- One of two plates that hold a camera gimbal's rubber dampers under a drone; the gimbal's own plate rests on top of the dampers.
- Datum: the plate's middle. Two M3 pillars come down to it at y = ±53, each held by a screw from below.
- Three dampers stand round each pillar, on an 11 mm radius and 120° apart.
- A damper's neck is 7 mm across and grips a wall 1.5 mm thick. Its foot is 9.4 mm across.
- Load: 50 N on the plate in a hard landing, shared by six dampers.
- Outdoors, constant fine vibration.
- 200 a year.

Two things pull apart here: the dampers want a 1.5 mm wall, and a plate 144 mm long wants more. I rout it from 3 mm phenolic laminate and sink a 35.6 mm recess, 1.5 mm deep, into each end. The dampers button into 7 mm holes in the thin floor, and a rim 1.2 mm wide stays at full height round it.

Each end is a 38 mm disc centred on its pillar. The three dampers press evenly round the pillar, so their 25 N goes straight into it and hardly bends the link between the discs. That link can be narrow: 13 mm wide, with four 7 mm slots that take weight out. Its corners run into the discs with a 6 mm radius.

Three 6 mm holes lie between the dampers at each end, and a 3.2 mm hole in the middle takes the pillar's screw.

The model, in CadQuery:

```python
"""Lower damper plate. Hangs on two pillars, and carries six dampers."""

import math
import cadquery as cq

CLEAR = {2: 2.2, 2.5: 2.7, 3: 3.2, 4: 4.3}
MOUNT_T = 3
MOUNT_RECESS = 1.5
PILLARS = (44, 53)
DISC_D = 38
DISC_RIM = 1.2
MOUNT_ARM_W = 13
DAMPER_R = 11
DAMPER_NECK = 7


def sin(degrees):
    return math.sin(math.radians(degrees))


def cos(degrees):
    return math.cos(math.radians(degrees))


def polar(radius, angle):
    return radius * cos(angle), radius * sin(angle)


def ring_of(diameter, count, start=0):
    return [polar(diameter / 2, start + 360 / count * k) for k in range(count)]


def drill(body, places, diameter, depth):
    """Holes that run down from each place."""
    return body.pushPoints(places).circle(diameter / 2).cutBlind(-depth)


def damper_discs(body, centres):
    """Recesses and holes of the discs that the dampers button into."""
    body = drill(body, centres, DISC_D - 2 * DISC_RIM, MOUNT_RECESS)
    for x, y in centres:
        out = 0 if x >= 0 else 180
        body = drill(body, [(x + dx, y + dy) for dx, dy in ring_of(2 * DAMPER_R, 3, out)], DAMPER_NECK, MOUNT_T)
        body = drill(body, [(x + dx, y + dy) for dx, dy in ring_of(2 * DAMPER_R + 2, 3, out + 60)], 6, MOUNT_T)
    return body


ends = [(0, PILLARS[1]), (0, -PILLARS[1])]
discs = cq.Workplane("XY").pushPoints(ends).circle(DISC_D / 2).extrude(-MOUNT_T)
plate = (
    cq.Workplane("XY")
    .rect(MOUNT_ARM_W, 2 * PILLARS[1])
    .extrude(-MOUNT_T)
    .union(discs)
    # the inner corners where the arm meets the discs
    .edges("|Z")
    .edges(cq.selectors.BoxSelector((-7, -40, -MOUNT_T - 1), (7, 40, 1)))
    .fillet(6)
    .rarray(1, 16, 1, 4)
    .slot2D(13, 7, 90)
    .cutBlind(-MOUNT_T)
)
plate = damper_discs(plate, ends)
plate = drill(plate, ends, CLEAR[3], MOUNT_T)

result = plate
```
